This shield closes the rear of an IP64 servomotor's 55 mm square stator (20,000 a year) and carries bearing, holding brake and power connector. From the stator joint and shaft axis, it mates with a 50 mm register 2 mm deep, four M3 tie screws at (±24, 14.5) and (±14.5, -24) seated 48 mm back, a 3 mm earth pin at (24, -14.5), a 26 x 8 mm bearing ending at 55 mm, a brake with 43 mm flange, 26 x 3.1 mm pilot and M2.5 screws on a 38 mm circle, and a housing 57.8 mm back, on a gasket squeezed to 0.8 mm, with 31 mm bore, 3 mm dowel at (22.5, -12.5) and M3 screws on a 43 mm circle. The connector (20 mm opening, M3 screws 22.6 mm apart) sits 15 mm back at (-13.5, 33), and the motor's protective earth lug takes an M3 screw in the well below it, at (-19.5, 18.6); the stator's insulated end turns, 46.2 mm across, reach 7.7 mm in, sensor leads pass rearward above the brake, and loads are 24 N across the bearing, 60 N along it and 1 Nm of braking.

The loads are small, but many faces must agree, and 20,000 a year pays for a die. I cast the shield in A380, with a side core for the connector's well and 0.4 mm of stock on machined faces.

The 49.96 mm pilot and the 26 mm bearing bore are turned in one chucking, because together they centre the rotor in the stator. Behind the bearing the hole narrows to 22.6 mm, a shoulder 1.7 mm high that takes the 60 N. The 30.99 mm spigot centres the housing with 0.01 mm of play.

The brake's floor is 3.8 mm thick. Recesses behind it take the screw heads and leave diagonal ribs for the housing's M3 threads.

The sensor leads run in a channel under the raised top. A 4.8 mm web splits it lengthwise and keeps the connector's inner rear screw hole blind, so that water can't follow the thread.

The part in FreeCAD (millimetres):

```python
"""Rear shield. Z runs rearward from the stator joint on the shaft's axis, and Y up.

Names that end in _X are distances behind the motor's front mounting face, which lies 80 mm ahead of that joint.
"""

import FreeCAD as App
import Part
from FreeCAD import Vector
from math import acos, cos, radians, sin, sqrt, tan

STOCK = 0.4  # on cast faces that are machined
DRAFT = 0.7
CORE_DRAFT = 2
LEAD_IN = 0.4
BEYOND = 45  # a radius outside every casting
PILOT_D, PILOT_LENGTH, PILOT_PLAY = 50, 1.8, 0.04
CAVITY_R = 23.5
TIE_OUT, TIE_SIDE = 24, 14.5
TIES = [(-TIE_OUT, TIE_SIDE), (TIE_OUT, TIE_SIDE), (TIE_SIDE, -TIE_OUT), (-TIE_SIDE, -TIE_OUT)]
EARTH_PIN_AT, HOUSING_DOWEL = (TIE_OUT, -TIE_SIDE), (22.5, -12.5)
EARTH_PIN_D = 3
EARTH_PIN_SEAT = 5.5
DOWEL_D = 3
DOWEL_SEAT = 4.5
PITCH = {2.5: 0.45, 3: 0.5, 4: 0.7}
CLEARANCE = {2.5: 2.9, 3: 3.4}
DRILL_ANGLE, HOLE_CHAMFER, REAM_STOCK = 140, 0.2, 0.2
PITCHES_PAST, REAM_SHORT = 2, 1  # how far the drill goes beyond a tap and a reamer
FRONT_LENGTH = 25
SHEET = 0.5
END_SHEETS, STATOR_SHEETS = 4, 102
STACK_X = FRONT_LENGTH
IRON_X, IRON_LENGTH = STACK_X + END_SHEETS * SHEET, STATOR_SHEETS * SHEET
REAR_X = IRON_X + IRON_LENGTH + END_SHEETS * SHEET
REAR_LENGTH, REAR_HALF, REAR_NOTCH, NOTCH_R, EDGE_R = 57, 28, 19, 3, 1.2
RIDGE_HALF, RIDGE_TOP, RIDGE_SIDE_DRAFT, RIDGE_TOP_DRAFT = 18.3, 32.7, 1.7, 1
PAD_LENGTH, PAD_HEIGHT = 32, 33
TIE_SEAT, TIE_POCKET_R = 48, 3.5
BRAKE_SEAT, BRAKE_SEAT_R, CAVITY_DRAFT = 44.2, 21.8, 1.2
REAR_BEARING_SEAT, REAR_HOLE_D, REAR_SPIGOT_D, REAR_SPIGOT_HEIGHT = 55, 22.6, 31, 2.7
RECESS_INNER_R, RECESS_OUTER_R, RECESS_RIB = 16.1, 22.6, 6.6
CHANNEL_HALF, CHANNEL_TOP, CHANNEL_START, CHANNEL_R = 13.4, 28.6, 7, 2.5
CHANNEL_FLOOR, CHANNEL_FLOOR_HALF, CHANNEL_FOOT = 21.4, 4.8, 17.3
REAR_WEB = 4.8
SAVER_OUT, SAVER_LOW, SAVER_HIGH = 25, 19.4, 24.7  # a pocket that thins the pad's corner for the die
REAR_SAVER = (6, 6.5)
TIE_CORE_DEPTH = 8
WELL_FLOOR, WELL_DRAFT, EARTH_OUT, EARTH_THREAD = 18.6, 1.2, 19.5, 10
WELL_EDGE_OUT, WELL_EDGE_CUT = 15, (19, 4, 2)  # a slot blunts the edge where the well's floor meets the bore
HOUSING_SCREW_R, HOUSING_THREAD = 21.5, 7
REAR_BEARING = (10, 26, 8, 15.1)
BRAKE_SCREW_R = 19
REGISTER_PLAY = 0.01  # of the housing's bore on the spigot
POWER_X = 95
CONNECTOR_OFFSET = 13.5
BASE_HOLE_PITCH = 22.6
BASE_OPENING_D = 20
BASE_THREAD = 5.8


def slope(degrees):
    return tan(radians(degrees))


def polar(r, degrees):
    return r * cos(radians(degrees)), r * sin(radians(degrees))


def turned_by(corners, degrees):
    """The corners (x, y, radius) turned about the origin."""
    c, s = polar(1, degrees)
    return [(x * c - y * s, x * s + y * c, *radius) for x, y, *radius in corners]


def outline(corners, z=0):
    """A closed wire through corners (x, y) or (x, y, radius) at height z."""
    points, ends, edges = [Vector(x, y, z) for x, y, *_ in corners], [], []
    for k, (point, (_, _, *radius)) in enumerate(zip(points, corners)):
        if not radius:
            ends.append((point, None, point))
            continue
        back, ahead = (points[k - 1] - point).normalize(), (points[(k + 1) % len(points)] - point).normalize()
        half = acos(back.dot(ahead)) / 2
        reach = radius[0] / tan(half)
        middle = point + (back + ahead).normalize() * (radius[0] / sin(half) - radius[0])
        ends.append((point + back * reach, middle, point + ahead * reach))
    for (start, middle, end), following in zip(ends, ends[1:] + ends[:1]):
        if middle is not None:
            edges.append(Part.Arc(start, middle, end).toShape())
        if (following[0] - end).Length > 1e-6:
            edges.append(Part.LineSegment(end, following[0]).toShape())
    return Part.Wire(edges)


def inset(corners, by):
    """Anticlockwise corners with every side moved inward; the rounded ones are convex."""
    points, moved = [Vector(x, y, 0) for x, y, *_ in corners], []
    for k, (point, (_, _, *radius)) in enumerate(zip(points, corners)):
        before, after = (point - points[k - 1]).normalize(), (points[(k + 1) % len(points)] - point).normalize()
        a, b = Vector(-before.y, before.x, 0), Vector(-after.y, after.x, 0)
        p = point + (a + b) * (by / (1 + a.dot(b)))
        moved.append((p.x, p.y, *[r - by for r in radius]))
    return moved


def ruled(*wires):
    return Part.makeLoft(list(wires), True, True)


def upright(corners):
    """A face through corners (x, z)."""
    return Part.Face(outline(corners).rotated(Vector(0, 0, 0), Vector(1, 0, 0), 90))


def revolved(corners):
    """Half a section (r, z) revolved about Z."""
    return upright(corners).revolve(Vector(0, 0, 0), Vector(0, 0, 1), 360)


def rectangle_corners(length, width, r):
    return [(x * length / 2, y * width / 2, r) for x, y in ((1, -1), (1, 1), (-1, 1), (-1, -1))]


def notched_corner(half, notch, notch_r, edge_r):
    return [(half, notch, edge_r), (notch, notch, notch_r), (notch, half, edge_r)]


def tap_drill(size):
    return round(size - PITCH[size], 2)


def blind_hole(d, depth, drill_d, drill_depth):
    """A chamfered hole of d over a drilled one, down from z = 0."""
    point = drill_d / 2 / slope(DRILL_ANGLE / 2)
    return revolved([(0, 0), (0, -drill_depth - point), (drill_d / 2, -drill_depth), (drill_d / 2, -depth), (d / 2, -depth), (d / 2, -HOLE_CHAMFER),
                     (d / 2 + HOLE_CHAMFER, 0)])


def tapped_hole(size, depth):
    return blind_hole(size, depth, tap_drill(size), depth + PITCHES_PAST * PITCH[size])


def dowel_hole():
    return blind_hole(DOWEL_D, DOWEL_SEAT, DOWEL_D - REAM_STOCK, DOWEL_SEAT + REAM_SHORT)


def plain_hole(d, depth):
    """Drilled and chamfered, down from z = 0."""
    r = d / 2
    return revolved([(0, 0), (0, -depth - r / slope(DRILL_ANGLE / 2)), (r, -depth), (r, -HOLE_CHAMFER), (r + HOLE_CHAMFER, 0)])


def facing_front(shape, x, y, z=0):
    return shape.transformed(App.Placement(Vector(x, y, z), App.Rotation(Vector(1, 0, 0), 180)).toMatrix())


def facing_up(shape, x, y, z):
    return shape.transformed(App.Placement(Vector(x, y, z), App.Rotation(Vector(1, 0, 0), -90)).toMatrix())


BRAKE_SCREWS = [polar(BRAKE_SCREW_R, 90 * k) for k in range(4)]
HOUSING_SCREWS = [polar(HOUSING_SCREW_R, 45 + 90 * k) for k in range(4)]
BASE_HOLES = [(x * BASE_HOLE_PITCH / 2, y * BASE_HOLE_PITCH / 2) for x in (-1, 1) for y in (-1, 1)]
POWER_SEAT = (-CONNECTOR_OFFSET, POWER_X - REAR_X)
PILOT_R = (PILOT_D - PILOT_PLAY) / 2
FRONT_PILOT_CUT = [(CAVITY_R - 1, FRONT_LENGTH + PILOT_LENGTH), (PILOT_R - LEAD_IN, FRONT_LENGTH + PILOT_LENGTH), (PILOT_R, FRONT_LENGTH + PILOT_LENGTH - LEAD_IN),
                   (PILOT_R, FRONT_LENGTH), (BEYOND, FRONT_LENGTH)]


def faced_off(cut, way):
    """What a cut on an end takes away; way is +1 at the rear and -1 in front."""
    far = cut[0][1] + 2 * way
    return revolved([*cut, (cut[-1][0], far), (cut[0][0], far)])


def bored_out(cut):
    return revolved([*cut, (0, cut[-1][1]), (0, cut[0][1])])


def rear_shield_outline(z, pad):
    lean = z * slope(DRAFT)
    half, notch, ridge = REAR_HALF - lean, REAR_NOTCH - lean, RIDGE_HALF - z * slope(RIDGE_SIDE_DRAFT)
    top = PAD_HEIGHT + STOCK + (PAD_LENGTH - z) * slope(DRAFT) if pad else RIDGE_TOP - z * slope(RIDGE_TOP_DRAFT)
    far = [(half, notch, EDGE_R), (ridge, notch, NOTCH_R), (ridge, top, 1.5)]
    near = [(-half, top, 1.5)] if pad else [(-x, y, r) for x, y, r in reversed(far)]
    return far + near + [c for a in (180, 270) for c in turned_by(notched_corner(half, notch, NOTCH_R, EDGE_R), a)]


def tie_pocket(x, y, grow=0):
    """Open to the side and to the notch, round the head of a tie screw."""
    inner, low = TIE_OUT - TIE_POCKET_R - grow, TIE_SIDE - TIE_POCKET_R - grow
    corners = [(inner, low, TIE_POCKET_R + grow), (PAD_HEIGHT, low), (PAD_HEIGHT, TIE_OUT), (inner, TIE_OUT)]
    corners = corners if abs(x) > abs(y) else [(b, a, *radius) for a, b, *radius in corners]
    return [(a * x / abs(x), b * y / abs(y), *radius) for a, b, *radius in corners]


def channel_outline(*floor):
    side = [*floor, (CHANNEL_HALF, CHANNEL_TOP, CHANNEL_R)]
    return side + [(-x, y, *radius) for x, y, *radius in reversed(side)]


def channel_web(side, width, z0, z1, draft):
    """Under a connector's inner screws; it grows from z0 toward z1."""
    x, grown = side * (CONNECTOR_OFFSET - BASE_HOLE_PITCH / 2), width + 2 * abs(z1 - z0) * slope(draft)
    return upright([(x - width / 2, z0), (x + width / 2, z0), (x + grown / 2, z1), (x - grown / 2, z1)])


def rear_shield_channel():
    """The leads' two ways under the ridge."""
    rear = REAR_LENGTH + STOCK
    mouth = channel_outline((CHANNEL_FLOOR_HALF, CHANNEL_FLOOR), (CHANNEL_HALF, CHANNEL_FOOT))
    channel = ruled(outline(mouth, rear), outline(inset(mouth, (rear - CHANNEL_START) * slope(1)), CHANNEL_START))
    web = channel_web(-1, REAR_WEB, rear, CHANNEL_START, 1).translated(Vector(0, -BEYOND, 0))
    return channel.cut(web.extrude(Vector(0, 2 * BEYOND, 0)))


def well_core(seat, floor):
    """The side core under a connector."""
    r, bottom, above = BASE_OPENING_D / 2 - 0.2, floor + STOCK - PAD_HEIGHT, 2
    core = revolved([(0, bottom), (r + bottom * slope(WELL_DRAFT), bottom, 0.8), (r + above * slope(WELL_DRAFT), above), (0, above)])
    return facing_up(core, seat[0], PAD_HEIGHT, seat[1])


def rear_shield_core():
    """The room for end turns, brake and bearing, and leads for the tie screws' holes."""
    front, floor, seat, bore_r = -PILOT_LENGTH - STOCK, BRAKE_SEAT - STOCK, REAR_BEARING_SEAT - STOCK, REAR_BEARING[1] / 2 - STOCK
    core = revolved([(0, front), (CAVITY_R, front), (CAVITY_R - (floor - front) * slope(CAVITY_DRAFT), floor, 0.8), (bore_r + 0.1, floor),
                     (bore_r - 0.35, seat, 0.8), (0, seat)])
    return core.fuse([Part.makeCone(CLEARANCE[3] / 2 - 0.1, CLEARANCE[3] / 2 - 0.45, TIE_CORE_DEPTH, Vector(x, y, -STOCK)) for x, y in TIES])


def saver(side, width, depth, z):
    corners = rectangle_corners(width, SAVER_HIGH - SAVER_LOW, 1.5)
    pocket = ruled(outline(corners, z), outline(inset(corners, depth * slope(4)), z - depth))
    return pocket.translated(Vector(side * (SAVER_OUT - width / 2), (SAVER_LOW + SAVER_HIGH) / 2, 0))


def recess_outline(z, by=0):
    """The recess on +X between two ribs, with its sides moved inward."""
    outer, inner, rib, r = RECESS_OUTER_R - by, RECESS_INNER_R + by, RECESS_RIB / 2 + by, 1.5 - by
    along, off = Vector(*polar(1, 45), 0), Vector(*polar(1, -45), 0)

    def corner(arc_r, way):
        """Points on the arc, halfway round the corner and on the rib."""
        centre = along * sqrt((arc_r - way * r) ** 2 - (rib + r) ** 2) + off * (rib + r)
        out = Vector(centre).normalize() * way
        return [centre + out * r, centre + (out - off).normalize() * r, centre - off * r]

    a, b, c = corner(outer, 1)
    f, e, d = corner(inner, -1)
    a2, b2, c2, d2, e2, f2 = [Vector(p.x, -p.y, 0) for p in (a, b, c, d, e, f)]
    curves = [Part.Arc(a2, Vector(outer, 0, 0), a), Part.Arc(a, b, c), Part.LineSegment(c, d), Part.Arc(d, e, f),
              Part.Arc(f, Vector(inner, 0, 0), f2), Part.Arc(f2, e2, d2), Part.LineSegment(d2, c2), Part.Arc(c2, b2, a2)]
    return Part.Wire([curve.toShape() for curve in curves]).translated(Vector(0, 0, z))


def rear_shield_body():
    """The casting before its two large cores are taken out."""
    rear, spigot_end, seat = REAR_LENGTH + STOCK, REAR_LENGTH + REAR_SPIGOT_HEIGHT + STOCK, REAR_BEARING_SEAT - STOCK
    spigot_r, hole_r = REAR_SPIGOT_D / 2 + STOCK, REAR_HOLE_D / 2 - STOCK
    casting = ruled(*[outline(rear_shield_outline(z, True), z) for z in (-STOCK, PAD_LENGTH)])
    casting = casting.fuse(ruled(*[outline(rear_shield_outline(z, False), z) for z in (PAD_LENGTH, rear)]))
    casting = casting.fuse(revolved([(0, -PILOT_LENGTH - STOCK), (PILOT_R + STOCK, -PILOT_LENGTH - STOCK), (PILOT_R + STOCK + 0.1, -STOCK), (0, -STOCK)]))
    casting = casting.fuse(revolved([(0, rear), (spigot_r + 0.1, rear), (spigot_r, spigot_end), (0, spigot_end)])).removeSplitter()
    drafted = (rear - TIE_SEAT) * slope(CORE_DRAFT)
    for x, y in TIES:
        casting = casting.cut(ruled(outline(tie_pocket(x, y), TIE_SEAT), outline(tie_pocket(x, y, drafted), rear)))
    # Pad's pocket, hole behind the bearing, recesses and lead channel
    casting = casting.cut(saver(-1, *REAR_SAVER, PAD_LENGTH))
    casting = casting.cut(revolved([(0, seat), (hole_r - 0.3, seat), (hole_r, spigot_end), (0, spigot_end)]))
    recess = ruled(recess_outline(rear), recess_outline(TIE_SEAT, drafted))
    for k in range(4):
        casting = casting.cut(recess.rotated(Vector(0, 0, 0), Vector(0, 0, 1), 90 * k))
    return casting.cut(rear_shield_channel()).removeSplitter()


REAR_SPIGOT_R, REAR_END = (REAR_SPIGOT_D - REGISTER_PLAY) / 2, REAR_LENGTH + REAR_SPIGOT_HEIGHT
REAR_PILOT_CUT = [(r, FRONT_LENGTH - z) for r, z in FRONT_PILOT_CUT]
REAR_SPIGOT_CUT = [(REAR_HOLE_D / 2 - 1, REAR_END), (REAR_SPIGOT_R - LEAD_IN, REAR_END), (REAR_SPIGOT_R, REAR_END - LEAD_IN), (REAR_SPIGOT_R, REAR_LENGTH),
                   (BEYOND, REAR_LENGTH)]
REAR_BORE_CUT = [(BRAKE_SEAT_R, BRAKE_SEAT - 2), (BRAKE_SEAT_R, BRAKE_SEAT), (REAR_BEARING[1] / 2 + LEAD_IN, BRAKE_SEAT), (REAR_BEARING[1] / 2, BRAKE_SEAT + LEAD_IN),
                 (REAR_BEARING[1] / 2, REAR_BEARING_SEAT), (REAR_HOLE_D / 2, REAR_BEARING_SEAT), (REAR_HOLE_D / 2, REAR_END + 1)]
WELL_EDGE = (WELL_EDGE_CUT[1] / 2 - WELL_EDGE_OUT, WELL_FLOOR, POWER_SEAT[1])


def connector_recess(seat, floor):
    """What the mill takes away for a connector: the pad's top, the opening and four tapped holes."""
    r, depth = BASE_OPENING_D / 2, PAD_HEIGHT - floor
    cut = Part.makeBox(4 * BEYOND, 4 * BEYOND, 2, Vector(-2 * BEYOND, -2 * BEYOND, 0))
    cut = cut.fuse(revolved([(0, 0), (0, -depth), (r, -depth), (r, -LEAD_IN), (r + LEAD_IN, 0)]))
    cut = cut.fuse([tapped_hole(3, BASE_THREAD).translated(Vector(x, y, 0)) for x, y in BASE_HOLES])
    return facing_up(cut, seat[0], PAD_HEIGHT, seat[1])


shield = rear_shield_body()
shield = shield.cut(rear_shield_core())
shield = shield.cut(well_core(POWER_SEAT, WELL_FLOOR))
for cut in (faced_off(REAR_PILOT_CUT, -1), faced_off(REAR_SPIGOT_CUT, 1), bored_out(REAR_BORE_CUT)):
    shield = shield.cut(cut)
shield = shield.cut(connector_recess(POWER_SEAT, WELL_FLOOR))
slot_length, slot_width, slot_depth = WELL_EDGE_CUT
slot = Part.Face(outline(rectangle_corners(slot_width, slot_length, slot_width / 2))).extrude(Vector(0, 0, -slot_depth)).removeSplitter()
shield = shield.cut(facing_up(slot, *WELL_EDGE))
for x, y in TIES:
    shield = shield.cut(Part.makeCylinder(CLEARANCE[3] / 2, TIE_SEAT, Vector(x, y, 0)))
for x, y in BRAKE_SCREWS:
    shield = shield.cut(Part.makeCylinder(CLEARANCE[2.5] / 2, TIE_SEAT - BRAKE_SEAT, Vector(x, y, BRAKE_SEAT)))
for x, y in HOUSING_SCREWS:
    shield = shield.cut(tapped_hole(3, HOUSING_THREAD).translated(Vector(x, y, REAR_LENGTH)))
shield = shield.cut(facing_up(tapped_hole(3, EARTH_THREAD), -EARTH_OUT, WELL_FLOOR, POWER_SEAT[1]))
shield = shield.cut(facing_front(plain_hole(EARTH_PIN_D, EARTH_PIN_SEAT), *EARTH_PIN_AT))
shield = shield.cut(dowel_hole().translated(Vector(*HOUSING_DOWEL, REAR_LENGTH)))

result = shield.removeSplitter()
Part.show(result)
```
